Design the bar that shares battery current among six arms of an electric aircraft. Two identical bars lie 15.5 mm apart, one for each pole, the upper one turned over about the Y axis. We need 200 a year.

From the bar's centre:
- Six sockets stand at 0, 60, 120 degrees and so on, their backs 42 mm out. Each is 14 mm wide and 18 mm long, and has a solder cup 7 mm wide reaching 8 mm inward over the bar.
- Three insulating M4 screws pass through at 24 mm radius, at 30, 150 and 270 degrees.
- The main lead arrives from +Y. Its lug, 18 mm wide, takes an M6 screw at X 18, Y 80. The other bar's lug then lies at X -18.

Each bar carries 275 A continuously and 635 A for seconds, in a closed, unventilated tray. Joints must stay solderable and must not tarnish.

The current calls for copper, and a flat shape suits laser cutting from 3 mm sheet, tinned afterwards for soldering and for the lug's contact face.

The body is an 84 mm disc, so its edge meets the backs of all six sockets and every cup lands on metal.

The tab for the main lead has to pass between the sockets at 60 and 120 degrees. Their nearest corners are 14.9 mm from the centreline, so I make the neck 24 mm wide, which leaves 2.9 mm a side. That gives 24 × 3 = 72 mm²: 3.8 A/mm² in hover and 8.8 A/mm² at peak. The temperature in the closed tray is to be tested.

Past the sockets the tab steps sideways to the 6.6 mm lug hole at X 18. Turning the second bar over puts its lug 36 mm away, so one shape serves both poles. Three 4.5 mm holes take the insulating screws.

The model, in CadQuery:

```python
"""Busbar. The tab takes the lug from the main switch; the upper bar lies the other way up."""

import cadquery as cq

CLEAR = {3: 3.4, 4: 4.5, 5: 5.5, 6: 6.6}
BUS_D = 84
BUS_T = 3
BUS_POST_R = 24
BUS_TAB = [(12, 0), (12, 52), (28, 72), (28, 89)]
BUS_BOLT = (18, 80)

tab = (
    cq.Workplane("XY")
    .polyline([*BUS_TAB, (8, BUS_TAB[-1][1]), (-12, 62), (-12, 0)])
    .close()
    .extrude(BUS_T)
    .edges("|Z")
    .fillet(3)
)

result = (
    cq.Workplane("XY")
    .circle(BUS_D / 2)
    .extrude(BUS_T)
    .union(tab)
    .faces(">Z")
    .workplane(origin=(0, 0, 0))
    .pushPoints([BUS_BOLT])
    .hole(CLEAR[6])
    .faces(">Z")
    .workplane(origin=(0, 0, 0))
    .polarArray(BUS_POST_R, 30, 360, 3)
    .hole(CLEAR[4])
)
```
